Rubber tracks on a slope mower turn round pairs of plain wheels, one either side of a beam. Distances are outward from the track's middle plane. The beam's side is at 20 mm, and the track's guide teeth fill 7 to 26 mm, standing 22 mm in from its inner face. The axle is 114 mm above the floor, and the track's inner face must pass 34 mm above it. Two sealed bearings, 20 x 42 x 12 mm, sit side by side from 27 to 51 mm. A fixed 50 mm cap begins at 61 mm. Each wheel takes up to 2.4 kN radially at 125 rpm, in mud and grit. With eight to a machine, 2,400 are wanted a year.

Eight wheels a machine justify a pattern, and a dished wheel cut from solid would be mostly chips. I sand cast it in grey iron and turn the tread, hub face and bore.

The heights fix the tread at 160 mm diameter. The rim is 25 mm wide and starts 29 mm out, 3 mm clear of the guide teeth. Its middle, at 41.5 mm, is nearly over the middle of the bearing pair at 39 mm, so the load hardly tilts the wheel. The web is 10 mm and the rim 8 mm thick, with 5 degrees of draft and 3 mm fillets for the mould.

A 3 mm lip stops the bearings on the inside, and a groove outside them takes a circlip. The hub runs from 24 to 59 mm: 4 mm off the beam and 2 mm short of the fixed cap.

The model, in FreeCAD:

```python
"""Idler wheel."""

from math import radians, tan
import FreeCAD as App
import Part
from FreeCAD import Vector


def tand(a):
    return tan(radians(a))


IDLER_R = 80
IDLER_HUB_R = 45
SLEEVE_L = 54
B6004 = (20, 27, 42, 12)
WHEEL_SEAT_D = B6004[2] - 0.02
WHEEL_HUB, WHEEL_RIM, WHEEL_WEB, RIM_T, LIP_D = (24, 59), (29, 54), (35, 45), 8, 35
WHEEL_SEAT = (SLEEVE_L / 2, SLEEVE_L / 2 + 2 * B6004[3])
CIRCLIP_D = 44.5
CIRCLIP_GROOVE = 1.85


def boss(d, z0, z1):
    return Part.makeCylinder(d / 2, z1 - z0, Vector(0, 0, z0))


def turned(points):
    """An outline of (r, z) corners, revolved about Z."""
    outline = Part.makePolygon([Vector(x, 0, z) for x, z in points + points[:1]])
    return Part.Face(outline).revolve(Vector(0, 0, 0), Vector(0, 0, 1), 360)


WHEEL_DRAFT, WHEEL_FILLET = 5, 3


def wheel_section(r, hub):
    """Half the section of a dished wheel, solid to the axis."""
    (h0, h1), (r0, r1), (w0, w1), lean = WHEEL_HUB, WHEEL_RIM, WHEEL_WEB, tand(WHEEL_DRAFT)
    inner, back = r - RIM_T, B6004[2] / 2 + 8
    corners = [(0, h0), (back, h0), (back + (w0 - h0) * lean, w0), (inner - (w0 - r0) * lean, w0), (inner, r0), (r, r0), (r, r1)]
    corners += [(inner, r1), (inner - (r1 - w1) * lean, w1), (hub + (h1 - w1) * lean, w1), (hub, h1), (0, h1)]
    return corners


WHEEL_BORE = [(0, WHEEL_HUB[0]), (LIP_D / 2, WHEEL_HUB[0]), (LIP_D / 2, WHEEL_SEAT[0]), (WHEEL_SEAT_D / 2, WHEEL_SEAT[0]), (WHEEL_SEAT_D / 2, WHEEL_HUB[1] - 1), (WHEEL_SEAT_D / 2 + 1, WHEEL_HUB[1]), (0, WHEEL_HUB[1])]
r = IDLER_R
hub = IDLER_HUB_R

part = turned(wheel_section(r, hub))
web_edges = [e for e in part.Edges
             if isinstance(e.Curve, Part.Circle)
             and any(abs(e.CenterOfMass.z - z) < 1e-4 for z in WHEEL_WEB)]
part = part.makeFillet(WHEEL_FILLET, web_edges)
part = part.cut(turned(WHEEL_BORE))
part = part.cut(boss(CIRCLIP_D, WHEEL_SEAT[1], WHEEL_SEAT[1] + CIRCLIP_GROOVE))

result = part.removeSplitter()
Part.show(result)
```
